- Needed: 200 a year, plus spares.
- Job: seals the screw cap of a pesticide tank on a drone, so that nothing slops out in flight.
- Cap: a flat inner face in a recess 71 mm wide. Below the recess is a 70 mm inside thread, 3 mm pitch.
- Neck: 56 mm bore. Its rim ends in a raised bead, 63 mm across and 1 mm wide.
- The cap is closed by hand with about 2 N m, many times a day. The ring must not fall out when the cap is off.
- Contents: pesticide diluted in water.

Flat rubber on a narrow bead seals with little force, so a plain ring cut from 2 mm EPDM sheet is enough. It is pressed by 0.3 mm, or 15 %, which a hand reaches easily.

The outside is 70 mm. That drops into the 71 mm recess but is larger than the thread's inner diameter of about 67 mm, so the ring has to be bent to get in and stays in the open cap.

The bore is 54 mm. The 8 mm wide band lies well over the bead on both sides, even if the ring sits off centre.

EPDM suits water-based mixes. Oily concentrates swell it, so I treat the ring as a spare part that is changed by hand.

The model, in FreeCAD:

```python
"""Cap gasket."""

import FreeCAD as App
import Part
from FreeCAD import Vector

FILLER_BORE = 56
GASKET_T = 2
CAP_RELIEF_D = 71
d = CAP_RELIEF_D - 1
wall = (CAP_RELIEF_D - 1 - FILLER_BORE + 2) / 2

tube = Part.makeCylinder(d / 2, GASKET_T)
tube = tube.cut(Part.makeCylinder(d / 2 - wall, GASKET_T + 2, Vector(0, 0, -1)))

result = tube
Part.show(result)
```
